This is the body of a vacuum bar that lifts boards. It hangs from above, holds the vacuum and houses its ejector. The datum is the middle of its underside, x along the bar.

Below, a suction plate of 1,100 x 130 mm closes it on a gasket, with M4 screws at x = ±72, ±216, ±360 and ±504, y = ±58.5. At each end a 6 mm cap and a gasket squeezed to 1.2 mm make up the same 1,100 mm; their M4 screws sit at y = ±58, 7 and 43 mm up. The top is 50 mm up.

Two hangers stand on top at x = ±260, each with M8 screws at y = ±35; we want to be able to shift them a little. G1/4 hose fittings go in at x = -213, 213 and 307. The ejector, 38 mm wide and 28 mm high, hangs inside from M5 screws at x = 345 and 395, and blows out upward at x = 435 through 20 mm.

The vacuum reaches -60 kPa, and a bar carries half of a 60 kg board. 80 a year.

Nearly everything asked for runs along the bar, so an extrusion gives it in one step: chamber, screw rims and hanger slots. I use 6063-T6 and saw it to 1,085.6 mm, which leaves room for caps and gaskets.

The section is 130 x 50 mm and open below. Rims 12 mm wide carry the gasket and the M4 threads; between them and the top the side walls thin to 4 mm. Two T-slots at y = ±35 take nuts for the hangers, which can slide a little. Between the slots a land 8 mm thick gives the G1/4 threads their depth and the ejector a flat seat. The ejector has 44 mm of width there.

The weakest place is the slanted wall on the inner side of each slot, 2.85 mm thick and 24 mm from the bar's middle. With the top spanning 126 mm between the side walls, -60 kPa bends it by about 102 N mm per mm of length, or 75 MPa. The alloy takes that easily.

After sawing, only the ports, the ejector's holes and the M4 threads are left to drill and tap.

The part in CadQuery (millimetres):

```python
"""Gripper bar."""

import cadquery as cq


def grid(dx, dy, x=0, y=0):
    """Four places on a rectangle of dx by dy about (x, y)."""
    return [(x + i * dx / 2, y + j * dy / 2) for i in (-1, 1) for j in (-1, 1)]


SIDES = (-1, 1)
PITCH = {4: 0.7, 5: 0.8, 6: 1, 8: 1.25, 10: 1.5, 12: 1.75, 16: 2, 24: 3}  # ISO 261
TAP_DRILL = {4: 3.3, 5: 4.2, 6: 5, 8: 6.8, 10: 8.5, 12: 10.2, 16: 14, 24: 21}
CLEAR = {4: 4.5, 5: 5.5, 6: 6.6, 8: 9, 10: 11, 16: 17.5}  # ISO 273
G14 = 13.16
PROFILE_R = 3
GROOVE = [(4, 0), (4, 4.5), (10, 4.5), (10, 7), (4.8, 12.2)]  # half width and depth: slot 8 of the 40 series
STEM_X = 260
BAR_L = 1100
BAR_W = 130
BAR_H = 50
BAR_CAP_T = 6
GASKET_SET = 1.2
BAR_WALL, BAR_LAND, BAR_RIM, BAR_GROOVE_Y = 4, 8, 12, 35
BAR_BODY_L = BAR_L - 2 * (BAR_CAP_T + GASKET_SET)
BAR_CAP_SCREWS = grid(116, 36, 0, BAR_H / 2)
SUCTION_SCREWS = [((k - 3.5) * 144, y) for k in range(8) for y in (-58.5, 58.5)]
PORTS = [s * STEM_X + 47 for s in SIDES]  # the vacuum switch's line and the ejector's air
BLOW_OFF_X = -PORTS[0]
EJECTOR_SCREWS, EXHAUST_X, EXHAUST_D = (345, 395), 435, 20


def tap(body, m, plane, spots, depth, way=1):
    """Blind threads, drilled three pitches deeper; way is the direction along the plane's normal."""
    for d, length in ((TAP_DRILL[m], depth + 3 * PITCH[m]), (m, depth)):
        body = body.cut(cq.Workplane(plane).pushPoints(spots).circle(d / 2).extrude(way * length))
    return body


def bar_profile():
    """Open below, with rims for the suction plate, two T-slots and a land for the ports."""
    side, rim, slot = BAR_W / 2 - BAR_WALL, BAR_W / 2 - BAR_RIM, BAR_H - GROOVE[-1][1] - 3
    room = [(rim, 0), (rim, 14), (side, 18), (side, BAR_H - 15), (rim, BAR_H - 11), (rim, BAR_H - BAR_WALL), (BAR_GROOVE_Y + 13, BAR_H - BAR_WALL),
            (BAR_GROOVE_Y + 13, BAR_H - BAR_LAND), (BAR_GROOVE_Y + 6, slot), (BAR_GROOVE_Y - 6, slot), (BAR_GROOVE_Y - 13, BAR_H - BAR_LAND)]
    body = (
        cq.Workplane("XY")
        .box(BAR_BODY_L, BAR_W, BAR_H, centered=(True, True, False))
        .edges("|X and >Z")
        .fillet(PROFILE_R)
    )
    body = body.cut(
        cq.Workplane("YZ")
        .polyline(room + [(-y, z) for y, z in room[::-1]])
        .close()
        .extrude(BAR_BODY_L / 2, both=True)
    )
    groove = [(w, -d) for w, d in GROOVE] + [(-w, -d) for w, d in GROOVE[::-1]]
    for s in SIDES:
        body = body.cut(
            cq.Workplane("YZ", origin=(0, s * BAR_GROOVE_Y, BAR_H))
            .polyline(groove)
            .close()
            .extrude(BAR_BODY_L / 2, both=True)
        )
    return body


def make_gripper_bar():
    bar = bar_profile()
    for d, places in ((G14, [*PORTS, BLOW_OFF_X]), (CLEAR[5], EJECTOR_SCREWS), (EXHAUST_D, [EXHAUST_X])):
        bar = bar.cut(
            cq.Workplane("XY", origin=(0, 0, BAR_H))
            .pushPoints([(x, 0) for x in places])
            .circle(d / 2)
            .extrude(-BAR_LAND)
        )
    bar = tap(bar, 4, cq.Plane.named("XY"), SUCTION_SCREWS, 8.5)
    for s in SIDES:
        bar = tap(bar, 4, cq.Plane.named("YZ", origin=(s * BAR_BODY_L / 2, 0, 0)), BAR_CAP_SCREWS, 11, -s)
    return bar


result = make_gripper_bar()
```
